- Turned by a hand crank, this nut moves the threaded stem that opens and shuts a vacuum gate valve. It works in room air.
- Datum: the inner end of its ball bearing; distances run outward. The bearing is 15 × 35 × 15.9 mm, and the nut must be held in it both ways.
- Stem: steel, M8 × 1.25, travel 34.5 mm. Its thread ends at 17.5 mm with the gate shut and at 52 mm open. Its thick head then comes to −4 mm.
- Housing: clear to Ø30 mm inside the bearing, and to Ø31 mm just outside it.
- Crank drum: a Ø15 mm bore from 20.5 to 36.5 mm, with an M6 set screw at 30.5 mm.
- Load: up to 2,000 N, which pushes the nut outward while the gate is shut. Opening takes far less. The nut must hold without a brake.
- 20 a year.

Bronze runs on a steel thread without seizing, so the nut is phosphor bronze, with journal and thread turned in one holding to keep them in line.

- **Thread 20 mm long.** About 15 turns share the load: 2,000 / (15 × 15) = 9 MPa. The lead angle is only 3.2°, so the stem cannot drive the nut back.
- **Flange Ø19.5 × 2.5 mm at the inner end.** The shut gate pushes the nut outward, and the flange passes this to the bearing's inner ring: 2,000 / 104 = 19 MPa. It stays 1.5 mm clear of the stem's head.
- **Clip groove at the bearing's outer end.** The clip carries only the light opening load.
- **Journal 15.005 mm under the bearing,** for a light press fit; beyond it 14.98 mm, which slides into the drum.
- **Bore 9 mm beyond the thread,** so that the stem passes freely.
- **Flat 12 mm long,** milled for the drum's set screw.

The part in build123d (millimetres):

```python
"""Crank nut. z runs outward, and the brief's datum, the bearing's inner end, lies at z = 88.5."""

from build123d import *

CLEAR = {2: 2.4, 3: 3.4, 4: 4.5, 5: 5.5, 6: 6.6, 8: 9, 10: 11}
E_CLIP = {5: (11, 0.7), 12: (23, 1.3)}  # DIN 6799, by the groove: outside, thickness
SLIP = 0.02
BEARING_PRESS = 0.005  # a journal's k5
CRANK_THREAD, CRANK_BEARING, CRANK_BEARING_Z, CRANK_NUT_Z, CRANK_NUT_TOP, CRANK_FLAT = 8, (15, 35, 15.9), 88.5, 86, 125, 6.5  # bearing 3202
CENTRE = ((0, 0),)
CUT = Mode.SUBTRACT


def sketch_plane(axis, level):
    """The sketch's coordinates are (y, z) along "x", (x, z) along "y" and (x, y) along "z"; axis may be a plane."""
    if isinstance(axis, Plane):
        return axis.offset(level), axis.z_dir
    return {"x": (Plane.YZ.offset(level), (1, 0, 0)), "y": (Plane.XZ.offset(-level), (0, 1, 0)), "z": (Plane.XY.offset(level), (0, 0, 1))}[axis]


def boss(d, start, end, at=CENTRE, axis="z", mode=Mode.ADD, bore=0):
    plane, way = sketch_plane(axis, start)
    with BuildSketch(plane) as sketch:
        with Locations(*at):
            Circle(d / 2)
            if bore:
                Circle(bore / 2, mode=CUT)
    extrude(sketch.sketch, amount=end - start, dir=way, mode=mode)


def holes(d, start, end, at=CENTRE, axis="z"):
    boss(d, start, end, at, axis, CUT)


def pad(w, h, start, end, at=CENTRE, axis="z", mode=Mode.ADD, r=0):
    plane, way = sketch_plane(axis, start)
    with BuildSketch(plane) as sketch:
        with Locations(*at):
            if r >= min(w, h) / 2:
                SlotOverall(max(w, h), min(w, h), rotation=90 * (h > w))
            elif r:
                RectangleRounded(w, h, r)
            else:
                Rectangle(w, h)
    extrude(sketch.sketch, amount=end - start, dir=way, mode=mode)


def pocket(w, h, start, end, at=CENTRE, axis="z", r=0):
    pad(w, h, start, end, at, axis, CUT, r)


def turned(profile, mode=Mode.ADD, at=Location()):
    """A profile of (radius, z), revolved about the z axis of at."""
    frame = Plane(at)
    with BuildSketch(Plane(frame.origin, frame.x_dir, -frame.y_dir)) as sketch:
        Polygon(*profile, align=None)
    revolve(sketch.sketch, Axis(frame.origin, frame.z_dir), mode=mode)


def disc(d, start, end, bore=0, edge=0.5):
    """A turned disc or ring with broken outer edges."""
    r = d / 2
    turned([(bore / 2, start), (r - edge, start), (r, start + edge), (r, end - edge), (r - edge, end), (bore / 2, end)])


def clip_groove(groove, z):
    """For an E-clip that stands on z."""
    boss(2 * groove, z - 0.05, z + E_CLIP[groove][1], mode=CUT, bore=groove)


def shaft_flat(x, start, end):
    pocket(4, 20, start, end, [(x + 2, 0)])


with BuildPart() as piece:
    journal, _, width = CRANK_BEARING
    disc(journal - SLIP, CRANK_NUT_Z, CRANK_NUT_TOP)
    boss(journal + BEARING_PRESS, CRANK_NUT_Z, CRANK_BEARING_Z + width)
    disc(19.5, CRANK_NUT_Z, CRANK_BEARING_Z, edge=0.3)
    clip_groove(12, CRANK_BEARING_Z + width)
    holes(CRANK_THREAD, CRANK_NUT_Z, CRANK_NUT_TOP)
    holes(CLEAR[CRANK_THREAD], CRANK_NUT_Z + 20, CRANK_NUT_TOP)
    shaft_flat(CRANK_FLAT, CRANK_NUT_TOP - 12, CRANK_NUT_TOP)

result = piece.part
```
